This cover closes the gear room of a 117.7 N·m servo and hangs the servo in its host. Its underside, z = 0, rests on a plate with a 100 × 49 mm opening and four 7.5 mm bolt holes on 117 × 25 mm, and on the 98.7 × 48 mm gear case, which has M4 threads in its corner pads at x ±45.55, y ±20.2, and inside these pads a rubber gasket that seals on the cover's rim, 0.3 to 2.5 mm in from the sides. It holds three upper bearings on the centre line, just above z = 30: a 26 × 10 mm needle cup at x −25.35 (7.4 kN), a closed 16 × 10 cup at x 3.4 (4.6 kN) and a 22 × 7 ball bearing at x 27.4 (1.1 kN). Below them turn a 38.25 mm gear on the second axis, up to z = 10.8, and a 42.25 mm gear on the first, up to z = 29.3, under a 0.5 mm thrust washer that runs against the cover. Beside them turn a 19.8 mm pinion on the second axis, up to z = 29.5, and a 12.65 mm pinion on the third, up to z = 11.3. The larger gear's 17 mm shaft leaves through the top, sealed by a 17 × 1.5 O-ring, and a horn turns above z = 44. Two 4 mm dowels rise to z = 20.5 at x 34, y ±16.5, from a 91.6 × 40.9 mm deck that ends at z = 2.5. IP42; 400 a year.

Three bearing seats must line up with two dowels, so all are bored from the underside in one set-up. At 400 a year that means milling from 6061-T6, then anodising with the fits masked.

The larger gear's room is 43.05 mm across, which leaves 2.5 mm of side wall in a 48 mm body. The body is 40 mm high. Both needle cups reach z = 40.1, so they would break through its top. A 32 mm boss and a 22 mm wide strip rise over them and leave 3.4 and 2.4 mm of roof. The boss ends at 43.5, clear of the horn, and has the O-ring's closed groove in its bore.

Corner recesses put the screw heads 10 mm below the top, so M4 × 40 screws reach 10 mm into the case. The ears are 11.5 mm thick, each with a 4.5 mm gusset on the centre line, between the bolts.

The model, in CadQuery:

```python
"""Top cover. Origin in the middle of its underside; heights named _Z are measured from the servo's base, 91.1 mm lower."""

import math
import cadquery as cq

LENGTH, WIDTH, TOP_Z = 98.7, 48, 131.1
END, SIDE = LENGTH / 2, WIDTH / 2
TOP_SEAM_Z = 91.1
CORNER_R = 3
EAR_LONG, EAR_THICK, EAR_R = 18.4, 11.5, 4
EAR_HOLE_D, EAR_HOLE_PITCH = 7.5, (117, 25)  # mounting face for four bolts
GUSSET_W, GUSSET_HIGH, GUSSET_LOW, GUSSET_R = 4.5, 14, 4.5, 3
SCREW_INSET = 3.8
RECESS_Z, RECESS_R, RECESS_BLEND = TOP_Z - 10, 3.8, 3
TOP_CHAMFER, LEAD_IN = 1.4, 0.4
BOSS_D, BOSS_Z, BOSS_CHAMFER, BOSS_BORE = 32, TOP_Z + 3.5, 0.6, 17.4
STRIP_W, STRIP_Z, STRIP_END, STRIP_BLEND = 22, TOP_Z + 2.5, 37, 10
SLIT_SIDE = 76
SLIT_END = 24
WALL = 3.5
ROOM_R = 5.5
BREAK_STOP = 3.2  # the small chamfers of ears and strip end this far from a wall


class Gear:
    def __init__(self, module, teeth, shift, tip_d):
        self.module = module
        self.teeth = teeth
        self.shift = shift
        self.tip_d = tip_d  # leaves a land of 0.35 module or more

    @property
    def pitch_d(self):
        return self.module * self.teeth


class Bearing:
    def __init__(self, bore, outside, wide, land, shoulder, press):
        self.bore = bore
        self.outside = outside
        self.wide = wide
        self.land = land  # outside of the inner ring
        self.shoulder = shoulder  # inside of the seat's floor, which bears on the outer ring only
        self.press = press

    @property
    def seat(self):
        return round(self.outside - self.press, 3)


class Cup:
    """A drawn-cup needle bearing, which runs on the hardened shaft."""

    def __init__(self, bore, outside, wide, end, press):
        self.bore = bore
        self.outside = outside
        self.wide = wide
        self.end = end  # thickness of a closed end
        self.press = press

    @property
    def seat(self):
        return round(self.outside - self.press, 3)


def centre_distance(pinion, wheel):
    return round((pinion.pitch_d + wheel.pitch_d) / 2, 2)


SECOND_PINION, THIRD_WHEEL = Gear(0.8, 13, 0.6, 12.65), Gear(0.8, 47, -0.6, 38.25)
THIRD_PINION, OUTPUT_WHEEL = Gear(1.25, 13, 0.6, 19.8), Gear(1.25, 33, -0.6, 42.25)
OUTPUT_X = SIDE - END
THIRD_X = OUTPUT_X + centre_distance(THIRD_PINION, OUTPUT_WHEEL)
SECOND_X = THIRD_X + centre_distance(SECOND_PINION, THIRD_WHEEL)
TIP_ROOM = 0.4
PRESS = 0.02
CEILING_Z = 121.1  # of the gear room
DECK_Z, DECK_T = 73.6, 20
DECK_TOP_Z = DECK_Z + DECK_T
WIDE_CHAMBER, END_CHAMBER = (15.5, 40.6), (32.3, 25)  # x and diameter of the rooms for the shaft at SECOND_X and its bearing; the first diameter also clears the wheel at THIRD_X
HK2010, BK1210 = Cup(20, 26, 10, 0, 0.03), Cup(12, 16, 10, 1.7, 0.025)
B608 = Bearing(8, 22, 7, 12.5, 18, 0.02)
CUP_SINK = 0.1
SEAT_RELIEF = 0.3
HIGH_CUP_Z = CEILING_Z + CUP_SINK
SEAL_GROOVE_D = 19.6
SEAL_GROOVE_W = 1.9
SEAL_Z = 132.75
EDGE = 0.3
THREADS = {2.5: (0.45, 2.7, 4.5, 2), 3: (0.5, 3.4, 5.5, 2.5), 4: (0.7, 4.3, 7, 3), 6: (1, 6.6, 10, 5)}
TOP_SCREW = (4, 40)  # length
DOWEL_D, DOWEL_LONG, DOWEL_DRILL, DRILL_POINT, REAMER_ROOM = 4, 28, 3.8, 140, 0.7
DECK_DOWEL_AT, DECK_DOWEL_Z = (34, 16.5), DECK_TOP_Z - 10  # from the deck into the top cover, which they guide before any journal enters
DOWEL_HOLE_Z = DECK_DOWEL_Z + DOWEL_LONG + 0.5


def pair(x, y):
    return [(x, -y), (x, y)]


def corners(x, y):
    return pair(-x, y) + pair(x, y)


CASE_SCREWS = corners(END - SCREW_INSET, SIDE - SCREW_INSET)
EAR_HOLES = corners(EAR_HOLE_PITCH[0] / 2, EAR_HOLE_PITCH[1] / 2)
DECK_DOWELS = pair(*DECK_DOWEL_AT)
UPPER_SEATS = ((OUTPUT_X, HK2010, HIGH_CUP_Z + HK2010.wide), (THIRD_X, BK1210, HIGH_CUP_Z + BK1210.wide), (SECOND_X, B608, CEILING_Z + B608.wide))


def octagon_corners(inset):
    """The outline of the seams, which passes inside the corner pads, set in from the outside."""
    nx, ny = SIDE - SLIT_END / 2, END - SLIT_SIDE / 2
    reach = nx * END + ny * SLIT_END / 2 - math.hypot(nx, ny) * (inset - 0.2)
    x, y = END - inset, SIDE - inset
    xs, ye = (reach - ny * y) / nx, (reach - nx * x) / ny
    return [(x, ye), (xs, y), (-xs, y), (-x, ye), (-x, -ye), (-xs, -y), (xs, -y), (x, -ye)]


def level(z0):
    return cq.Workplane("XY", origin=(0, 0, z0))


def rounded_block(length, width, r, z0, z1):
    return level(z0).rect(length, width).extrude(z1 - z0).edges("|Z").fillet(r)


def room(z0, z1):
    return level(z0).polyline(octagon_corners(WALL)).close().extrude(z1 - z0).edges("|Z").fillet(ROOM_R)


def crown(z0, z1):
    """The top cover above the screws: each corner is scalloped round its screw head."""
    notch = 2 * (SCREW_INSET + RECESS_R)
    notches = (
        level(z0).pushPoints(corners(END, SIDE)).rect(notch, notch).extrude(z1 - z0)
        .edges("|Z").fillet(RECESS_R)
    )
    return (
        level(z0).rect(LENGTH, WIDTH).extrude(z1 - z0)
        .cut(notches)
        .edges("|Z").edges("<X or >X or <Y or >Y").fillet(RECESS_BLEND)
    )


def boss(z0, z1, r=BOSS_D / 2):
    return level(z0).center(OUTPUT_X, 0).circle(r).extrude(z1 - z0)


def strip(z0, z1):
    """The boss and the raised strip over the gear shafts."""
    bar = level(z0).center((OUTPUT_X + STRIP_END) / 2, 0).slot2D(STRIP_END - OUTPUT_X, STRIP_W).extrude(z1 - z0)
    return (
        boss(z0, z1).union(bar)
        .edges("|Z").filter(lambda e: e.Center().x < 0).fillet(STRIP_BLEND)
    )


def ears(z0, z1):
    return rounded_block(2 * (END + EAR_LONG), WIDTH, EAR_R, z0, z1)


def gusset_plan(z0, z1):
    return (
        rounded_block(LENGTH, WIDTH, CORNER_R, z0, z1)
        .union(level(z0).rect(2 * (END + EAR_LONG), GUSSET_W).extrude(z1 - z0))
        .edges("|Z")
        .filter(lambda e: abs(e.Center().x) < END + GUSSET_R and abs(e.Center().y) < GUSSET_W)
        .fillet(GUSSET_R)
    )


def gusset_surround(z0, z1):
    """The body and gussets, grown by the distance that the small chamfers keep from them."""
    grow = 2 * BREAK_STOP
    return (
        rounded_block(LENGTH + grow, WIDTH + grow, CORNER_R + BREAK_STOP, z0, z1)
        .union(level(z0).rect(2 * (END + EAR_LONG) + grow, GUSSET_W + grow).extrude(z1 - z0))
    )


def gusset_side():
    tip, low, high = END + EAR_LONG, EAR_THICK + GUSSET_LOW, EAR_THICK + GUSSET_HIGH
    return (
        cq.Workplane("XZ")
        .polyline([(-tip, 0), (tip, 0), (tip, low), (END, high), (-END, high), (-tip, low)]).close()
        .extrude(SIDE, both=True)
        .edges("|Y").edges("<X or >X").edges(">Z").fillet(GUSSET_R)
    )


def chambers(z0, z1, *circles):
    """Round rooms in a row along x, as (centre, diameter), with the cusps between them rounded."""
    rooms = [level(z0).center(x, 0).circle(d / 2).extrude(z1 - z0) for x, d in circles]
    row = rooms[0]
    for other in rooms[1:]:
        row = row.union(other)
    return row.edges("|Z").filter(lambda e: abs(e.Center().y) > CORNER_R).fillet(CORNER_R)


def upper_gear_room(z0, z1):
    return chambers(z0, z1, (OUTPUT_X, OUTPUT_WHEEL.tip_d + 2 * TIP_ROOM), (THIRD_X, WIDE_CHAMBER[1]), WIDE_CHAMBER, END_CHAMBER)


def turned(points):
    """A round tool about z, from its outline as (radius, height)."""
    return cq.Workplane("XZ").polyline(points).close().revolve(360, (0, 0), (0, 1))


def hole(d, deep, lead_in):
    """A hole down from z = 0, with its chamfer."""
    return turned([(0, 0), (d / 2 + lead_in, 0), (d / 2, -lead_in), (d / 2, -deep), (0, -deep)])


def reamed(d, deep):
    """A blind reamed hole down from z = 0, with the drilled hole under it."""
    r, drill_deep = DOWEL_DRILL / 2, deep + REAMER_ROOM
    point = r / math.tan(math.radians(DRILL_POINT / 2))
    return turned([(0, 0), (d / 2, 0), (d / 2, -deep), (r, -deep), (r, -drill_deep), (0, -drill_deep - point)])


def sink(tool, places, z, below=False):
    """Copies of a hole at each place, entering at height z from above or from below."""
    return cq.Workplane("XY").newObject(
        [tool.val().moved(cq.Location((x, y, z), (180 * below, 0, 0))) for x, y in places]
    )


def broken_edge(slab, wall):
    """What a small chamfer takes off a slab's upper edge, up to near a wall that rises there."""
    return slab.cut(slab.faces(">Z").edges().chamfer(EDGE)).cut(wall)


z = TOP_SEAM_Z

# Gussets, ears and body
cover = (
    gusset_side()
    .intersect(gusset_plan(0, TOP_Z - z))
    .union(ears(0, EAR_THICK))
    .union(rounded_block(LENGTH, WIDTH, CORNER_R, 0, RECESS_Z - z))
    .union(crown(RECESS_Z - z, TOP_Z - z))
    .faces(">Z").edges().chamfer(TOP_CHAMFER)
)

# Strip and boss
cover = (
    cover
    .union(strip(TOP_Z - z, STRIP_Z - z))
    .union(boss(STRIP_Z - z, BOSS_Z - z))
    .faces(">Z").edges().chamfer(BOSS_CHAMFER)
)
top = STRIP_Z - z
cover = (
    cover
    .cut(broken_edge(strip(top - 1, top), boss(top - 1, top, BOSS_D / 2 + BREAK_STOP)))
    .cut(broken_edge(ears(EAR_THICK - 1, EAR_THICK), gusset_surround(EAR_THICK - 1, EAR_THICK)))
)

# Mounting holes and screw holes
cover = (
    cover
    .cut(sink(hole(EAR_HOLE_D, EAR_THICK, LEAD_IN), EAR_HOLES, EAR_THICK))
    .cut(level(0).pushPoints(CASE_SCREWS).circle(THREADS[TOP_SCREW[0]][1] / 2).extrude(RECESS_Z - z))
)

# Recess for the deck, gear room, bearing seats, the O-ring's groove and dowel holes
cover = cover.cut(room(0, DECK_TOP_Z - z)).cut(upper_gear_room(0, CEILING_Z - z))
for x, b, floor in UPPER_SEATS:
    cover = cover.cut(sink(hole(b.seat, floor - CEILING_Z, LEAD_IN), [(x, 0)], CEILING_Z - z, True))
cover = (
    cover
    .cut(level(CEILING_Z - z).center(SECOND_X, 0).circle(B608.shoulder / 2).extrude(B608.wide + SEAT_RELIEF))
    .cut(sink(hole(BOSS_BORE, BOSS_Z - CEILING_Z, EDGE / 2), [(OUTPUT_X, 0)], BOSS_Z - z))
    .cut(level(SEAL_Z - z).center(OUTPUT_X, 0).circle(SEAL_GROOVE_D / 2).extrude(SEAL_GROOVE_W / 2, both=True))
    .cut(sink(reamed(DOWEL_D + PRESS, DOWEL_HOLE_Z - DECK_TOP_Z), DECK_DOWELS, DECK_TOP_Z - z, True))
)

result = cover
```
